- Five of these carry a thin ring that turns back and forth by 9.5° to set the vanes of a turbocharger's turbine.
- Datum: the face of the plate on which they stand, and the turbine's axis.
- Pins: 3.92 mm, fixed in the plate at radius 34.75, 72° apart. Each has a 6.5 mm head whose underside is 3.6 mm above the plate.
- Ring: bore radius 41, lying from 0.05 to 2.05 mm above the plate. The rollers centre it and keep it from lifting.
- The plate heats before the ring and carries the pins outward by up to 0.15 mm; the ring must not jam.
- Levers: 9 mm hubs, up to 2.05 mm high, stand 10.9 mm from each pin's centre on both sides.
- Up to 380 N radially on one roller. Hot, sooty, no oil.
- 100,000 a year.

To centre the ring and hold it down, each roller has a 12 mm running face and a 14.5 mm flange above it. It is turned from 304 stainless bar in one chucking, reamed, and hard chromed because it runs dry.

The 12 mm diameter leaves 0.25 mm to the ring's bore when cold, more than the 0.15 mm that heating takes up. It also passes the lever hubs with 0.4 mm to spare. The flange starts at 2.3 mm, above both ring and levers, and reaches 1 mm over the ring's edge.

The roller is 3.3 mm high, which leaves 0.3 mm of end play under the pin's head. Its 4 mm bore has 0.08 mm of play on the pin. At 380 N the bore is pressed with 380 / (4 × 3.3) = 29 MPa.

The model, in OpenSCAD:

```openscad
// Roller. Z = 0 is the plate's face; the z axis is the roller's own, 34.75 mm from the turbine's.

$fn = 96;

play = 0.3;
plate = 2;
roller_d = 12;
roller_flange = [14.5, 1]; // diameter, thickness
roller_bore = 4;
roller_l = plate + play + roller_flange[1];

eps = 0.01;

module roller() {
    difference() {
        union() {
            cylinder(d = roller_d, h = roller_l);
            translate([0, 0, roller_l - roller_flange[1]])
                cylinder(d = roller_flange[0], h = roller_flange[1]);
        }
        translate([0, 0, -eps])
            cylinder(d = roller_bore, h = roller_l + 2 * eps);
    }
}

roller();
```
